The lid of a kitchen bin turns on this pin. Positions run along its axis from the middle of the hinge.

- The lid's hinge is 153 mm wide overall. At the left a damper fills the space from −76.5 to −50.5 mm; it is 12 mm across its flats, with a 5.3 mm bore, and only the pin keeps it from sliding out.
- The pin also passes 5.3 mm bores in fixed knuckles at ±18 and +71.5 mm, in a lug between them, and in the lid's right cheek.
- A fixed socket supports it through the damper's rotor at −45.3 mm.
- It is pushed in from the left as the last part of the hinge, and must stay in but be removable for repair.
- If the lid is held shut against the pedal, the damper's body pushes it up with about 150 N.
- Damp air; 60,000 a year.

Pushing in from one side suggests a head at the left and a clip at the right. The 8 mm head is larger than the damper's bore and so keeps the damper in.

The pin is 5 mm C10C wire, headed in one blow and zinc plated. It has 0.3 mm of play in the bores. The 150 N acts about 18 mm outside the socket: 150 x 18 = 2,700 N mm, or 220 MPa, which cold-drawn wire bears.

From the head to the groove there are 154 mm, 1 mm more than the hinge's width, so the lid is not clamped. The groove is rolled to 4 mm diameter and 0.75 mm width for a standard E-clip, which can be pulled off again. The tip tapers, to find its way through the row of bores.

CAD program (CadQuery, mm):

```python
"""Hinge pin. Its head keeps the damper in; an E-clip keeps the pin.

The origin is under the head, 77 mm left of the hinge's middle; the shank runs toward -Z, which is to the right in the hinge.
"""

import cadquery as cq

PIN_D = 5
PIN_L = 157
PIN_HEAD_D = 8
PIN_HEAD_H = 1.5
PIN_GRIP = 154
PIN_GROOVE_D = 4
CHAMFER = 0.5
GROOVE_W = 0.75
PIN_PROFILE = [(0, -PIN_L), (PIN_D / 2 - CHAMFER, -PIN_L), (PIN_D / 2, 2 * CHAMFER - PIN_L), (PIN_D / 2, 0), (PIN_HEAD_D / 2, 0),
               (PIN_HEAD_D / 2, PIN_HEAD_H - CHAMFER), (PIN_HEAD_D / 2 - CHAMFER, PIN_HEAD_H), (0, PIN_HEAD_H)]

pin = cq.Workplane("XZ").polyline(PIN_PROFILE).close().revolve(360, (0, 0, 0), (0, 1, 0))

groove = (
    cq.Workplane("XZ")
    .moveTo(PIN_D / 2, -PIN_GRIP - GROOVE_W / 2)
    .rect(PIN_D - PIN_GROOVE_D, GROOVE_W)
    .revolve(360, (0, 0, 0), (0, 1, 0))
)

result = pin.cut(groove)
```
